This part hangs the elbow servo of a robot's arm under the upper arm's turning hub.

Datum: the hub's lower face, on its axis. The hub is 35 across and has M3 threads at x ±5, y ±13.5. The elbow axis runs along y, 41 below. The servo's case is 28.5 wide in x and 34 deep in y, and its top lies 5.7 below the hub. Each side of the case has M3 threads 17 and 39 below the hub at y 0, and 27 below at y ±8. One of the latter on each side also holds an outer cover, from outside.

Stay within 26 mm of the hub's axis; the cover begins there. From 17 below the hub downward it also has two flat walls, whose inner faces lie at y ±21.5. The servo stalls at 4.1 N m about the elbow. The arm has to lift this part, so keep it light. Dry, indoors. 200 a year.

The servo offers threads on two opposite sides, so a U that grips it between its legs is the shortest way to the hub. I cut it from 1.9 mm 5052 aluminium.

At stall the legs pull and push with 4.1/0.0304 = 135 N. The pulling leg bends the base over the 10.2 mm to the nearest screws: 1,380 N mm on the 29 mm of width left beside the holes is 78 MPa, two fifths of yield. Thicker sheet would only add weight to the arm.

The legs stand 28.5 mm apart inside, to fit the case, and are 45 mm long. That is a deep, narrow channel for a press brake, so it is formed over a mandrel. Between base and servo 3.8 mm stay free, enough for low screw heads. Each leg has all four holes of the case, so the bracket fits either way round. Its corners reach 24 mm from the axis, inside the cover, and its edges at y ±18 stay 3.5 mm off the cover's flat walls.

CAD program (CadQuery, mm):

```python
"""Elbow bracket, drawn upside down: the hub's lower face is z = 0 and the servo lies toward +z."""

import cadquery as cq

SHEET_THIN = 1.9
HUB_HOLES = [(x, y) for x in (-5, 5) for y in (-13.5, 13.5)]
ELBOW_REACH = 41

SERVO_WIDTH = 28.5
SIDE_HOLES = ((-2, 0), (-24, 0), (-14, -8), (-14, 8))  # x, and z from the middle of the depth
CLEAR = {3: 3.4}  # clearance holes

t, outside, half = SHEET_THIN, SERVO_WIDTH / 2 + SHEET_THIN, 18
height = ELBOW_REACH + 4
bend_radius = t  # inside a bend

inside = (
    cq.Workplane("XY", origin=(0, 0, t))
    .box(SERVO_WIDTH, 2 * half, height, centered=(True, True, False))
    .edges("|Y and <Z")
    .fillet(bend_radius)
)

piece = (
    cq.Workplane("XY")
    .box(2 * outside, 2 * half, height, centered=(True, True, False))
    .edges("|Y and <Z")
    .fillet(bend_radius + t)
    .cut(inside)
    .edges("|X and >Z")
    .fillet(6)
)

hub_holes = cq.Workplane("XY").pushPoints(HUB_HOLES).circle(CLEAR[3] / 2).extrude(2 * t)
side_holes = (
    cq.Workplane("YZ")
    .pushPoints([(y, ELBOW_REACH + x) for x, y in SIDE_HOLES])
    .circle(CLEAR[3] / 2)
    .extrude(outside + 1, both=True)
)

result = piece.cut(hub_holes).cut(side_holes)
```
